Copper wires on a 230 V winding have to be kept behind the mouths of 24 slots in a motor's earthed iron core, 60 mm long; for 20,000 motors that makes 480,000 pieces a year. Each slot is 4.3 mm wide at its inner end, 30.2 mm from the motor's axis, widens outward by 7.5 degrees on each side, and has a 2.2 mm mouth to the bore, where a rotor turns. An insulating film 0.2 mm thick already lines its sides and bottom and stands out 2 mm at both ends, and the new piece slides in lengthwise with the coils, is varnished with them and works at up to 130 °C.

Closing the mouth isn't enough, because current could creep round the edge of a flat strip to the iron. The wedge is therefore a U whose legs reach 3 mm into the slot, inside the lining, so any leak has to travel about 3 mm between two films. It is polyester film, cut on a steel-rule die and creased hot, a cheap way to make 480,000 a year. At 0.25 mm it takes little room from the copper. Its back is 3.9 mm wide and can't slip out through the 2.2 mm mouth. The legs lean outward at 7.5 degrees to lie flat on the lined walls. A length of 64 mm brings both ends level with the lining, 2 mm beyond the core, so the wires don't touch the core's edges there.

The part in CadQuery (millimetres):

```python
"""Slot wedge."""

from math import cos, pi, tan
import cadquery as cq

CORE_L = 60
SLOTS = 24
SLOT_IN = 30.2
TOOTH_W, LINER_T, CUFF, WEDGE_T, WEDGE_LAP = 3.6, 0.2, 2, 0.25, 3


def slot(inset, start, mouth_r):
    """The mouth of a stator slot between parallel-sided teeth, on +X."""
    lean = pi / SLOTS
    ends = [
        (r, r * tan(lean) - (TOOTH_W / 2 + inset) / cos(lean))
        for r in (start, SLOT_IN + WEDGE_LAP)
    ]
    return (
        cq.Workplane("XY", origin=(0, 0, -CUFF))
        .polyline([(r, -half) for r, half in ends] + ends[::-1])
        .close()
        .extrude(CORE_L + 2 * CUFF)
        .edges("|Z and <X")
        .fillet(mouth_r)
    )


# A U of film whose legs lap the liner.
wedge = slot(LINER_T, SLOT_IN, 2 * WEDGE_T).cut(
    slot(LINER_T + WEDGE_T, SLOT_IN + WEDGE_T, WEDGE_T)
)

result = wedge
```
